A busbar cutter punches strips from bar between two fixed blades. This is the front half of its frame. Heights are from the bench, x from the centreline, depths forward from the mid-plane.

- Bar up to 150 × 12 mm enters over a sill at 95.
- Fixed blade: 154.4 wide, 18 high, 7.5 thick; top at 95, cutting face at depth 5. M6 screws from the front at x 0 and ±55, height 86; it lifts out upwards.
- Moving blade: 154.4 wide, 9 thick, on a 42 mm ram. Guide its faces.
- Depths: spacers to 4.6, upper plate from 23.8.
- At x ±102.5: M14 bolts at 29, 78 and 129, M16 at 180, 12 mm dowels at 53 and 154, reaching depth 16.2.
- A table leg covers the front, 65 to 95.
- Waste up to 10 mm wide falls below.
- Load: 98 kN, fixed blade to M16 bolts.
- 600 a year.

The 98 kN comes down on the sill and returns to two M16 bolts, so the part is a U. It is laser-cut from toughened 42CrMo4 plate, milled, drilled, and ground to 19.2 mm, which fills the space between spacer and upper plate.

Each arm is 52.5 mm wide beside the window, with its middle 1.25 mm from the bolt line, so the pull is nearly straight. With all the load at mid-span, and only the 67 × 17.7 mm below the blade counted, the sill sees 49,000 N × 102.5 mm / 13,240 mm³ = 380 MPa.

Above the window the throat narrows to 132 mm, so the faces overlap the moving blade's edges by 11 mm and guide it.

The fixed blade lifts out of its open rebate through the 20 mm window. Counterbores sink its screw heads under the table leg. Below the blade the face is cut back 1.5 mm, because a 9.2 mm gap would jam a 10 mm strip.

CAD program (FreeCAD, mm):

```python
"""Cheek. Y is the height above the bench; Z runs back from the front face, at depth 23.8, to the spacers, at depth 4.6."""

import FreeCAD as App
import Part
from FreeCAD import Vector
from math import radians, tan

FRAME_W, FRAME_BOTTOM, FRAME_TOP, FRAME_CORNER = 260, 10, 210, 10
CHEEK_T = 19.2
SPACER_T = 9.2
SILL_Z, WINDOW_W, WINDOW_H, THROAT_W = 95, 155, 20, 132
BOLT_X, FOOT_BOLT_Z, TABLE_BOLT_Z, CHEEK_BOLT_Z, PLATE_BOLT_Z = 102.5, 29, 78, 129, 180
M14_HOLE = 14.5
M16_HOLE = 16.3
DOWEL_D, DOWEL_L, DOWEL_HEIGHTS = 12, 40, (53, 154)  # the dowels set the spacers to the blade, and tie the cheeks together
DOWEL_DEPTH = DOWEL_L - CHEEK_T - SPACER_T + 1.5
M14_HEIGHTS = (FOOT_BOLT_Z, TABLE_BOLT_Z, CHEEK_BOLT_Z)
FRAME_SIDE = [(FRAME_W / 2 - FRAME_CORNER, FRAME_BOTTOM), (FRAME_W / 2, FRAME_BOTTOM + FRAME_CORNER),
              (FRAME_W / 2, FRAME_TOP - FRAME_CORNER), (FRAME_W / 2 - FRAME_CORNER, FRAME_TOP)]
CHEEK_HALF = [*FRAME_SIDE, (THROAT_W / 2, FRAME_TOP, 2), (THROAT_W / 2, SILL_Z + WINDOW_H, 2),
              (WINDOW_W / 2, SILL_Z + WINDOW_H, 1), (WINDOW_W / 2, SILL_Z)]
BLADE_T = 9
BLADE_GAP = 0.5
DIE_H = 18
DIE_T = 7.5
DIE_CORNER = 6.5
DIE_PITCH = 55
CHUTE_DEPTH = 1.5
DIE_BACK_Y = BLADE_T / 2 + BLADE_GAP + DIE_T
REBATE_DEPTH, REBATE_R = DIE_BACK_Y - SPACER_T / 2, DIE_CORNER - 1
DIE_SCREWS, DIE_SCREW_BORES = (-DIE_PITCH, 0, DIE_PITCH), [(11, 6.2), (6.6, CHEEK_T)]


def symmetric(half):
    return half + [(-x, *rest) for x, *rest in reversed(half) if x]


def prism(corners, z, height):
    """An upright prism on a polygon, rounded at the corners that give a radius."""
    points = [Vector(corner[0], corner[1], z) for corner in corners]
    solid = Part.Face(Part.makePolygon(points + points[:1])).extrude(Vector(0, 0, height))
    for x, y, radius in (corner for corner in corners if len(corner) == 3):
        edges = [e for e in solid.Edges
                 if all(abs(v.X - x) < 1e-3 and abs(v.Y - y) < 1e-3 for v in e.Vertexes)]
        solid = solid.makeFillet(radius, edges)
    return solid


DOWELS = [(x, z) for x in (-BOLT_X, BOLT_X) for z in DOWEL_HEIGHTS]

cheek = prism(symmetric(CHEEK_HALF), 0, CHEEK_T)
cuts = []
for x in (-BOLT_X, BOLT_X):
    for z in M14_HEIGHTS:
        cuts.append(Part.makeCylinder(M14_HOLE / 2, CHEEK_T, Vector(x, z, 0)))
    cuts.append(Part.makeCylinder(M16_HOLE / 2, CHEEK_T, Vector(x, PLATE_BOLT_Z, 0)))

# rebate for the fixed blade
cuts.append(prism(symmetric([(WINDOW_W / 2, SILL_Z - DIE_H, REBATE_R), (WINDOW_W / 2, SILL_Z)]),
                  CHEEK_T - REBATE_DEPTH, REBATE_DEPTH))

# chute that lets the waste strip fall
cuts.append(Part.makeBox(WINDOW_W, SILL_Z, 2 * CHUTE_DEPTH, Vector(-WINDOW_W / 2, 0, CHEEK_T - CHUTE_DEPTH)))

for x in DIE_SCREWS:
    for d, depth in DIE_SCREW_BORES:
        cuts.append(Part.makeCylinder(d / 2, depth, Vector(x, SILL_Z - DIE_H / 2, 0)))

down = Vector(0, 0, -1)
point_h = DOWEL_D / 2 * tan(radians(90 - 118 / 2))  # 118 degree drill point
for x, z in DOWELS:
    bore = Part.makeCylinder(DOWEL_D / 2, DOWEL_DEPTH, Vector(x, z, CHEEK_T), down)
    point = Part.makeCone(DOWEL_D / 2, 0, point_h, Vector(x, z, CHEEK_T - DOWEL_DEPTH), down)
    cuts.append(bore.fuse(point))

for tool in cuts:
    cheek = cheek.cut(tool)

result = cheek.removeSplitter()
Part.show(result)
```
